This lid closes a lifting carriage in a toy. Heights are from the carriage's deck, x and y from the body's axis.

It rests on three posts, 4.6 across, 16.3 high, at (0, -27) and (±11, 29), with 2.2 screws. Two upright nylon shafts at (±28, 14.2), 6.8 across at 18 and 6.97 at 9, turn in it; a child's push loads each with 50 N sideways. Their arms, already fitted, leave sideways between 1 and 6 high and swing from 46° forward to 34° back; hubs reach 8.6. Fingers must not get in around them.

It also slides on two fixed 4 mm rods at (±24, -8.5), whose ends drop to 9.6 as the carriage rises; a switch above touches the right one. Fixed posts, 8.8 across, pass at (±31.5, -20). A board sits at 21.6 on (±19, 21) and (0, -2). A 12×5 plug passes near (0, 14). Housing radius 50. Yearly: 100,000.

Shafts and rods must stay in line with each other, so one ABS moulding holds both, and one half of the mould forms all four guiding surfaces.

Each shaft gets a greased bearing 9 mm long in a boss that ends 0.5 mm over the hub. At 50 N it carries 50 / (7 x 9) = 0.8 MPa. The bore tapers with the shaft, so the play stays near 0.2 mm on the diameter over its length.

The rods limit where I can guide: at the top of the stroke only what lies below 9.6 still touches them. The lands are therefore 3 mm long, from 6.3 to 9.3, with relief above and an open top for the switch. The right one is round; the left one is slotted by 0.6 mm to accept scatter in the spacing.

The plate is 1.8 mm thick. Skirts at radius 46 screen the works. Their windows are open at the bottom, so the lid drops over the fitted arms. They are 49 mm long but reach only 6.6 above the deck: that clears the arms by 0.6 and keeps out a small child's finger, some 8 mm thick. Windows that reach 11.9 would let one in beside an arm. Shallow rings round the posts centre it.

The part in CadQuery (millimetres):

```python
"""Carriage cover. Carries the upper bearings of the drive shafts and guide rods, and the driver board; its skirts screen the side slots.

Here z is the height over the table with the carriage down to draw; the top of the deck, from which the brief measures, is at SILL_Z.
"""

import math
import cadquery as cq

SILL_Z = 43.4
SLOT_R = 2
POSTS = [(31.5, -20), (-31.5, -20), (21, 39), (-21, 39)]  # screw wells
POST_D = 8.2
DRAFT = 0.6
PLAY = 0.1  # a side, between moulded pieces that slip together
SHOULDER_X = 28
SHOULDER_Y = 14.2
STUB_HUB_TOP = 52
DECK_T = 2
DECK_Z = SILL_Z - DECK_T
SKIRT_R, WINDOW_TOP, WINDOW_FRONT, WINDOW_BACK = 46, 50, -21, 28  # the windows clear the arms, but are too low for a finger
COVER_TOP, COVER_T, COVER_FRONT, COVER_BACK = 61.5, 1.8, -32.5, 33
COVER_SCREWS = [(0, -27), (11, 29), (-11, 29)]
RODS = [(24, -8.5), (-24, -8.5)]
ROD_D = 4
SLEEVE_D = 7.2
BUSH_Z = 49.7
LAND_L = 3
LAND_SLOTS = (0, 0.6)
SLEEVE_BORE = ROD_D + 0.15
SHAFT_D = 7
BOARD_HOLE = 2.4
DRIVER_Z, DRIVER_SCREWS = 65, [(19, 21), (-19, 21), (0, -2)]
LEAD_HOLE = (9, 14)  # passes a motor's plug
SMALL_PILOT = 1.75
SMALL_BOSS = 4.6


def turned(points):
    """A solid of revolution about z from (radius, height) corners."""
    return cq.Workplane("XZ").polyline(points).close().revolve(360, (0, 0, 0), (0, 1, 0))


def placed(solid, places):
    """Copies of a solid at (x, y) places."""
    return cq.Workplane("XY").pushPoints(places).eachpoint(lambda loc: solid.val().moved(loc))


def pegs(places, d, start, end, draft=DRAFT):
    """Round bosses or holes along z: d across at start, and wider by the draft toward end."""
    far = d / 2 + abs(end - start) * math.tan(math.radians(draft))
    return placed(turned([(0, start), (d / 2, start), (far, end), (0, end)]), places)


def pilots(places, d, mouth, end):
    """Pilot holes down from mouth with a lead-in, for thread-forming screws."""
    hole = turned([(0, mouth), (d / 2 + 0.3, mouth), (d / 2, mouth - 0.3), (d / 2, end), (0, end)])
    return placed(hole, places)


def pad(width, depth, start, end, draft=DRAFT):
    """A rectangle at start, wider by the draft toward end."""
    grow = abs(end - start) * math.tan(math.radians(draft))
    return (
        cq.Workplane("XY", origin=(0, 0, start))
        .rect(width, depth)
        .workplane(offset=end - start)
        .rect(width + 2 * grow, depth + 2 * grow)
        .loft(ruled=True)
    )


def skirt_window(reach=60):
    lean = 0.25
    return (
        cq.Workplane("YZ", origin=(-reach, 0, 0))
        .polyline([(WINDOW_FRONT - lean, DECK_Z), (WINDOW_BACK + lean, DECK_Z), (WINDOW_BACK, WINDOW_TOP), (WINDOW_FRONT, WINDOW_TOP)])
        .close()
        .extrude(2 * reach)
        .edges("|X and >Z")
        .fillet(SLOT_R)
    )


def guide_bores(mouth, end):
    """For each rod: a lead-in at the height mouth, a short land, and a relief up to end."""
    r, bores = SLEEVE_BORE / 2, []
    wall = [(r + 0.4, mouth), (r, mouth + 0.4), (r, mouth + LAND_L), (r + 0.2, mouth + LAND_L + 0.4), (r + 0.2 + (end - mouth) * math.tan(math.radians(0.5)), end)]
    profile = [(0, mouth), *wall, (0, end)]
    for (x, y), slot in zip(RODS, LAND_SLOTS):
        if slot:
            side = cq.Workplane("YZ", origin=(-slot / 2, 0, 0))
            half = side.polyline(profile).close().revolve(180, (0, 0, 0), (0, 1, 0))
            bore = (
                side.polyline(wall + [(-v, z) for v, z in wall[::-1]])
                .close()
                .extrude(slot)
                .union(half)
                .union(half.rotate((0, 0, 0), (0, 0, 1), 180))
            )
        else:
            bore = turned(profile)
        bores.append(bore.translate((x, y, 0)))
    return bores


under, shoulders = COVER_TOP - COVER_T, [(s * SHOULDER_X, SHOULDER_Y) for s in (1, -1)]
middle, depth, bearing_z = (COVER_FRONT + COVER_BACK) / 2, COVER_BACK - COVER_FRONT, STUB_HUB_TOP + 0.5

cover = turned([(0, COVER_TOP), (SKIRT_R - 0.3, COVER_TOP), (SKIRT_R, COVER_TOP - 0.3), (SKIRT_R, under), (SKIRT_R - 0.2, SILL_Z),
                (SKIRT_R - 1.6, SILL_Z), (SKIRT_R - 1.8, under), (0, under)])
flanks = pad(100, depth - 0.4, SILL_Z - 1, under).union(pad(100, depth - 0.1, COVER_TOP + 1, under))
cover = cover.intersect(flanks.translate((0, middle, 0))).cut(skirt_window())

# bosses
cover = (
    cover.union(pegs(shoulders, SHAFT_D + 4.6, bearing_z, under))
    .union(pegs(COVER_SCREWS, SMALL_BOSS + 2.4, under - 1.5, under))
    .union(pegs(DRIVER_SCREWS, SMALL_BOSS, DRIVER_Z, COVER_TOP))
    .union(pegs(RODS, SLEEVE_D, BUSH_Z, under))
)

# bores and screw holes
for bore in guide_bores(BUSH_Z, COVER_TOP):
    cover = cover.cut(bore)
cover = (
    cover.cut(pegs(shoulders, SHAFT_D, COVER_TOP, bearing_z, 0.5))
    .cut(pegs(COVER_SCREWS, SMALL_BOSS + 2 * PLAY, under, under - 1.5, 3))
    .cut(pilots(DRIVER_SCREWS, SMALL_PILOT, DRIVER_Z, under))
)

# openings through the top
top = cq.Workplane("XY", origin=(0, 0, under))
cover = (
    cover.cut(top.pushPoints(POSTS[:2]).circle(POST_D / 2 + 0.9).extrude(COVER_T))
    .cut(top.pushPoints(COVER_SCREWS).circle(BOARD_HOLE / 2).extrude(COVER_T))
    .cut(cq.Workplane("XY", origin=(0, SHOULDER_Y, under)).rect(*LEAD_HOLE).extrude(COVER_T).edges("|Z").fillet(2))
)

result = cover
```
